While a carburetor's choke is shut, this lever must keep an air valve from opening, and it must free the valve when the choke is about 50 of its 65° open. It swings on a 2.5 mm pin through a post 5.1 mm thick. From the pin's axis (x forward, z up, in mm), the valve's upper face and the fixed deck ahead of it lie at z −22, and the valve's front edge, at x −4.2, rises with up to 10 N; the choke's 6 mm shaft is centred at (24, 6), and a 2.5 mm pin in it reaches 13.5 mm from its centre, pointing back and down at 245° when shut and straight back at 180° when open. It must return without a spring; 300,000 a year.

I blank the lever from 1.5 mm DC01 strip and bend it into a U, so that two eyes, 5.9 mm apart inside, straddle the post and keep it upright.

The toe is an arc of 21.7 mm radius about the pivot and clears the deck by 0.3 mm as it swings. Over the valve's edge, 4.2 mm behind the pivot, the gap is 0.7 mm, so the valve can lift that far before the toe holds it. Because the arc is concentric, the valve's push runs through the pivot and can't turn the lever aside, however hard it presses.

A finger reaches forward over the choke shaft and rests on it, which sets the locked position. The finger's weight lies ahead of the pivot, so the lever falls back by itself. Its underside slopes down toward the pivot. The choke's pin meets this slope late in its swing and lifts the lever about 17°, which carries the toe forward, clear of the valve's edge.

CAD program (OpenSCAD, mm):

```openscad
/*
Lockout lever.

The origin is on the pivot's axis: x points forward, y up (the brief's z), and z along the pin, with the post on the -z side.
DECK, CHOKE and LOCKOUT_PIVOT are measured from the carburetor's own origin.
*/

$fn = 96;

DECK = 117;
CHOKE = [-10, 145];
LOCKOUT_PIVOT = [-34, 139];
LOCKOUT_POST = [50.7, 56];
THIN_SHAFT = 6;
PLAY = 0.06;
THIN_T = 1.5;
EYE_D = 2.7;

t = THIN_T;
start = 4.5;
half = 3.7;
toe = LOCKOUT_PIVOT[1] - DECK - 0.3;
sole = CHOKE[1] + (THIN_SHAFT - PLAY) / 2 - LOCKOUT_PIVOT[1];
eps = 0.01;

function polar(r, angle, about = [0, 0]) = about + r * [cos(angle), sin(angle)];

function arc(r, from, to, about = [0, 0]) =
    let (n = ceil(abs(to - from) * $fn / 360))
    [for (i = [0:n]) polar(r, from + (to - from) * i / n, about)];

function unit(v) = v / norm(v);

// The points that round corner p, between its neighbours, to radius r
function rounded(before, p, after, r) =
    let (
        back = unit(before - p),
        ahead = unit(after - p),
        half_angle = acos(back * ahead) / 2,
        inward = unit(back + ahead),
        middle = atan2(-inward[1], -inward[0]),
        sweep = sign(cross(back, ahead)) * (90 - half_angle)
    )
    arc(r, middle + sweep, middle - sweep, p + inward * r / sin(half_angle));

module sector(r, from, to) {
    polygon(concat([[0, 0]], arc(r, from, to)));
}

// An outline with corners [x, y, radius]; a radius of 0 leaves the corner sharp
module outline(corners) {
    n = len(corners);
    points = [for (c = corners) [c[0], c[1]]];
    polygon([
        for (i = [0:n - 1])
            each corners[i][2] == 0
                ? [points[i]]
                : rounded(points[(i + n - 1) % n], points[i], points[(i + 1) % n], corners[i][2])
    ]);
}

// The lever, with its toe blended in
module lever() {
    linear_extrude(t)
        offset(r = -1) offset(delta = 1) {
            outline([
                [-half, -12, 1], [-half, start, 0], [half, start, 0],
                [half, start - 1.3, 1.2], [half + 2.3, start - 1.3, 1.2], [9, 8, 2],
                [19, sole + 4.5, 3], [27, sole + 4.5, 1.5], [27, sole, 1.5],
                [20, sole, 2], [7.5, 0.8, 3], [half, -6, 4], [0, -14, 0]
            ]);
            offset(r = 0.8) offset(delta = -0.8)
                sector(toe, 254, 272, $fn = 360);
        }
}

// The strap that folds over the post's top to the second eye; each bend's inside radius is the thickness
upper = [start, -t];
lower = [start, -t - (LOCKOUT_POST[1] - LOCKOUT_POST[0] + 0.6 - 2 * t)];
eye_r = 3;

module strap() {
    intersection() {
        // Side view
        rotate([90, 0, 90])
            linear_extrude(2 * (half + eps), center = true)
                polygon(concat(
                    [[start - eps, t]],
                    arc(2 * t, 90, 0, upper),
                    arc(2 * t, 0, -90, lower),
                    [[-half - eps, lower[1] - 2 * t], [-half - eps, lower[1] - t]],
                    arc(t, -90, 0, lower),
                    arc(t, 0, 90, upper),
                    [[start - eps, 0]]
                ));

        // Plan view, rounded at the eye's end
        translate([0, 0, lower[1] - 2 * t - eps])
            linear_extrude(t - lower[1] + 2 * t + 2 * eps)
                hull() {
                    for (side = [-1, 1])
                        translate([side * (half - eye_r), eye_r - half])
                            circle(eye_r);
                    translate([-half, 0])
                        square([2 * half, start + 2 * t + eps]);
                }
    }
}

difference() {
    union() {
        lever();
        strap();
    }

    // One bore through the lever and the strap's eye
    translate([0, 0, 2 * t - 15])
        cylinder(h = 15, d = EYE_D);
}
```
